One finger lever of a wearable claw turns the claw's head. This is the lever's inner plate, which pushes a sliding bar. Positions are from the axle, with the lever released.

- It turns on a fixed 12.65 mm journal, 2.5 mm wide, through 35°.
- The bar has an 8.2 mm slot, open below. Over the swing the slot's middle moves from 15 mm to 2 mm behind the axle.
- A 2.5 mm finger ledge slides in from behind. Its top face passes through a point 38.5 mm ahead and 42 mm below, and rises to the rear at 38°. A rib 2.5 mm thick and 3 mm deep lies under it, 6 to 8.5 mm up the slope from that point.
- Released, the lever rests under a tie 15.5 mm up and 7.5 to 10 mm ahead. Squeezed, it must stop under a strip 9.5 mm up and 23 to 25.5 mm behind.
- The finger gives 15 N, 51 mm from the axle, even with the bar blocked.
- 3,000 a year; pupils use it indoors.

The bar's travel fixes the driving arm. To go from 15 to 2 mm behind the axle in 35°, its end must start (15 cos 35° − 2)/sin 35° = 17.9 mm up. There it has a round 8 mm head that rolls in the slot, cut flat where it never touches.

The plate is laser-cut from 2.5 mm MDF. With the bar blocked, 15 × 51/23.4 = 32.7 N acts across the arm at its head. The slot's wall pushes level, so with the lever released another 32.7/tan 50° = 27.4 N pulls along the arm, 1.2 mm off the neck's middle. The neck is 6.3 mm wide, 5.7 mm from the head's centre, so its front edge is stressed to about 15 MPa, 13 from bending and 2 from the pull. MDF this thin should stand at least 23 MPa when bent flat, but the neck bends in the board's own plane, where it may stand less. So a few cut plates must first be tried with the head blocked and 20 N at the ledge, which makes about 20 MPa.

A 13 mm bore runs on the journal inside a ring 6 mm wide. A flat heel 15.5 mm up rests under the tie. A spur 26 mm long comes level under the strip at full swing and takes about 32 N there, so the finger's force bypasses the bar.

The leg has a window, an open slot for the ledge and a recess under it for the rib.

The part in build123d (millimetres):

```python
"""Roll lever plate, drawn flat from the axle: X runs to the rear and Y up."""

from math import atan2, cos, degrees, radians, sin, tan
from build123d import *

T = 2.5
GRIP = 0.08  # a mortise or lap is this much under the board, set by the kerf offset on a test comb; it holds without glue
LEAD = 0.4  # lead-in on tenons and laps
OPEN_STROKE, ROLL_STROKE = STROKES = 8, 13  # of the two levers' bars
OPEN_SWING, ROLL_SWING = SWINGS = 25, 35  # of the levers
LEVER_HUB_R = 12.5
JOURNAL_D = 13
LEVER_FOOT, LEVER_FOOT_R = (-24.5, -50), 3
LEVER_LEG = [(-8, -9, 0), (-16.5, -13.5), (-25, -24), (-24, -31.5), (-20, -39.5), (-19, -46), (*LEVER_FOOT, LEVER_FOOT_R),
             (-36.5, -49), (-42, -43), (-44.5, -23), (-28, 2), (-16.5, 12)]
LEG_WINDOW = [(-29.5, -14, 0.5), (-20.5, -0.5), (-15, 4), (-14.5, -4)]
ARM_HEAD_D, ARM_LEAD = 8, 2  # the inner plate's driving arm; its head ends this far behind the axle
ARM_FLAT = (85, -45)  # the head is cut flat between these angles from the arm, where it never meets the bar's slot
ROLL_NECK = [(-15.5, 9, 0), (-10, 5.8), (-5.3, 1.3, 3.5), (-2.5, 3, 0), (0, -ARM_HEAD_D / 2, 0), (-6.5, -4.4, 4), (-15.5, -11, 0)]
LEVER_HEEL = (-10.5, 15.5)  # the released lever lies flat under the front tie
LEVER_SHOULDER = [(*LEVER_HEEL, 0.5), (-3.5, LEVER_HEEL[1]), (1, 11, 0)]
SPUR_L, SPUR_TOP = 26, 9.5  # the inner plate's spur, as it lies under the lever stop and takes a finger's full force
SPUR = [(0, 0), (7, SPUR_TOP), (SPUR_L, SPUR_TOP, 1), (SPUR_L, 5.5), (9, -7.5)]
LEDGE_AT, LEDGE_SLOPE = (-38.5, -42), 38  # a point of the ledge's top face
LEDGE_REAR = 18
LEDGE_INNER_LAP = 4  # in the inner plate
LEDGE_RIB_AT = 6
LEDGE_RIB_TENON = 3


def rounded(points, radius=0, closed=True):
    """Lines through the points with an arc at each corner; a point is (place, radius), or (place, None) for the common radius."""
    corners = []
    for k, (p, r) in enumerate(points):
        before, after = points[k - 1][0] - p, points[(k + 1) % len(points)][0] - p
        r, half = radius if r is None else r, radians(before.get_angle(after)) / 2
        if not r or half > radians(89) or not closed and k in (0, len(points) - 1):
            corners.append((p, None, p))
            continue
        run = min(r / tan(half), 0.48 * before.length, 0.48 * after.length)
        a, b = before.normalized(), after.normalized()
        corners.append((p + a * run, p + (a + b).normalized() * run * (1 - sin(half)) / cos(half), p + b * run))
    edges = []
    for k, (start, middle, end) in enumerate(corners):
        if middle is not None:
            edges.append(Edge.make_three_point_arc(start, middle, end))
        if closed or k < len(corners) - 1:
            edges.append(Edge.make_line(end, corners[(k + 1) % len(corners)][0]))
    return Wire(edges)


def both(half):
    """A half outline and its mirror image."""
    return [*half, *[(-p[0], *p[1:]) for p in half[::-1] if p[0]]]


def polar(r, angle):
    return r * cos(radians(angle)), r * sin(radians(angle))


class Outline(BaseSketchObject):
    """A polygon with rounded corners; a third number gives a corner its own radius."""

    def __init__(self, points, radius=0, mode=Mode.ADD):
        if sum(a[0] * b[1] - b[0] * a[1] for a, b in zip(points, [*points[1:], points[0]])) < 0:
            points = points[::-1]
        super().__init__(Face(rounded([(Vector(*p[:2]), p[2] if len(p) > 2 else None) for p in points], radius)), mode=mode)


class Strip(Outline):
    """A rectangle between its edges."""

    def __init__(self, x0, x1, y0, y1, radius=0, mode=Mode.ADD):
        super().__init__([(x0, y0), (x1, y0), (x1, y1), (x0, y1)], radius, mode)


class Mortise(Strip):
    """The tight hole for a tenon of these edges."""

    def __init__(self, x0, x1, y0, y1):
        (x0, x1), (y0, y1) = sorted((x0, x1)), sorted((y0, y1))
        super().__init__(x0 + GRIP / 2, x1 - GRIP / 2, y0 + GRIP / 2, y1 - GRIP / 2, mode=Mode.SUBTRACT)


class Lap(Outline):
    """An open slot along Y (or X) that grips a board lying about `middle`, from its flared mouth to its floor."""

    def __init__(self, middle, mouth, floor, along="Y"):
        out, half = 1 if mouth > floor else -1, (T - GRIP) / 2
        side = [(half, floor), (half, mouth - out * LEAD), (half + LEAD, mouth), (half + LEAD, mouth + out * LEAD)]
        points = [(middle + a, b) for a, b in both(side)]
        super().__init__(points if along == "Y" else [p[::-1] for p in points], mode=Mode.SUBTRACT)


def arm_head(stroke, swing):
    """Where a released lever's driving arm ends, for this stroke of its bar."""
    x = stroke + ARM_LEAD
    return x, (x * cos(radians(swing)) - ARM_LEAD) / sin(radians(swing))


OPEN_ARM, ROLL_ARM = ARMS = [arm_head(*drive) for drive in zip(STROKES, SWINGS)]


def lever_blank(top, windows, lap):
    with BuildSketch() as blank:
        Outline(LEVER_LEG + top, 3)
        Circle(LEVER_HUB_R)
        for window in windows:
            Outline(window, 1, Mode.SUBTRACT)
        with Locations(Location(LEDGE_AT, LEDGE_SLOPE)):
            Lap(-T / 2, LEDGE_REAR + 1, lap, along="X")
    return blank.sketch


head = ROLL_ARM
neck = ROLL_NECK
swing = ROLL_SWING

with BuildPart() as part:
    with BuildSketch():
        add(lever_blank(LEVER_SHOULDER, [LEG_WINDOW], LEDGE_INNER_LAP))
        with Locations(Location(head, degrees(atan2(head[1], head[0])))):
            Outline(neck, 3)
            Circle(ARM_HEAD_D / 2)
            Outline([*[polar(ARM_HEAD_D / 2, angle) for angle in ARM_FLAT], *[polar(1.5 * ARM_HEAD_D, angle) for angle in ARM_FLAT[::-1]]], mode=Mode.SUBTRACT)
        with Locations(Rot(0, 0, -swing)):
            Outline(SPUR, 3)
        Circle(JOURNAL_D / 2, mode=Mode.SUBTRACT)
        with Locations(Location(LEDGE_AT, LEDGE_SLOPE)):
            Mortise(LEDGE_RIB_AT, LEDGE_RIB_AT + T, -T - LEDGE_RIB_TENON, -T / 2)
    extrude(amount=T)

result = part.part
```
